The bolted cover of an outdoor transformer sits on a rubber gasket, and needs a sure electrical path to the earthed tank, which in a fault may carry up to 11.4 kA until the protection opens. One M10 cover bolt is set aside for it: taking the cover's top face and that bolt's axis as datum, there is a bare seat at height 0 and a bare boss face, 22 mm across, 32.5 mm lower; between them the cover's turned-down edge reaches 36.4 mm outward and 29.9 mm down, while the tank's band stands 17 mm inward of the axis beside the boss. 500 a year are needed.

Both contact faces lie on one bolt, so a C-shaped strap reaches round the cover's edge and the same bolt clamps both legs. Each leg has an 11 mm hole.

Tinned copper, 40 x 2 mm, gives 80 mm². A fault of 11.4 kA is then 142 A/mm², which takes it from 80 to about 230 °C in 1 s. That is as far as I would go with tin, so slower protection would need more copper.

The legs' inner faces are 32.5 mm apart, to lie flat on seat and boss. The upright's inner face stands 39 mm out, which clears the cover's edge by 2.6 mm; the lower leg clears it by the same. Inward, both legs end 13 mm from the axis: past a 20 mm washer, and 4 mm short of the band. The blank is laser-cut and formed over a mandrel with 2 mm inside radius, equal to its thickness.

The part in build123d (millimetres):

```python
"""Bonding strap. 80 mm2 of tinned copper, from a bare seat on the cover round the skirt to the boss; heights from the cover's top."""

from build123d import *

SIDES = (-1, 1)
CLEAR = {5: 5.5, 6: 6.6, 8: 9, 10: 11, 12: 13.5, 16: 17.5, 20: 22}
BASE_H = 80
PAN_H = 145
BAND_H = 65
FIN_H = 650
RIM_T = 8
STOP_H = 4.5
BOND_W = 40
BOND_T = 2
BOND_R = 2
BOND_END = 13
BOND_REACH = 40
BOND_BOSS_H = 14
FIN_Z = BASE_H + PAN_H
BAND_Z = FIN_Z + FIN_H
RIM_Z = BAND_Z + BAND_H
RIM_TOP = RIM_Z + RIM_T
COVER_T = 6
COVER_UNDER = RIM_TOP + STOP_H
COVER_Z = COVER_UNDER + COVER_T


def outline(corners, plane=Plane.XY):
    """A closed sketch through (u, v) corners; a third number rounds that corner."""
    with BuildSketch(plane) as sketch:
        with BuildLine():
            Polyline([corner[:2] for corner in corners], close=True)
        make_face()
        for u, v, radius in (corner for corner in corners if len(corner) == 3):
            fillet(sketch.vertices().sort_by_distance((u, v, 0))[0], radius)
    return sketch.sketch


def strip_section(path, thickness, radius):
    """The edge view, in the y-z plane, of a strip bent along a middle line with one inside radius."""
    points = [Vector(*point) for point in path]
    ways = [(b - a).normalized() for a, b in zip(points, points[1:])]
    sides = {side: [] for side in SIDES}
    for point, before, after in zip(points, [ways[0], *ways], [*ways, ways[-1]]):
        across = Vector(0, 0, 1).cross(before + after) / (1 + before.dot(after))
        turn = before.cross(after).Z
        for side in SIDES:
            corner = point + across * (side * thickness / 2)
            bend = [radius + thickness * (side * turn < 0)] if abs(turn) > 0.01 else []
            sides[side].append((corner.X, corner.Y, *bend))
    return outline(sides[-1] + sides[1][::-1], Plane.YZ)


top, bottom = BOND_T / 2, RIM_Z - BOND_BOSS_H - COVER_Z - BOND_T / 2
with BuildPart() as part:
    extrude(strip_section([(-BOND_END, top), (BOND_REACH, top), (BOND_REACH, bottom), (-BOND_END, bottom)], BOND_T, BOND_R), BOND_W / 2, both=True)
    Hole(CLEAR[10] / 2)

result = part.part
```
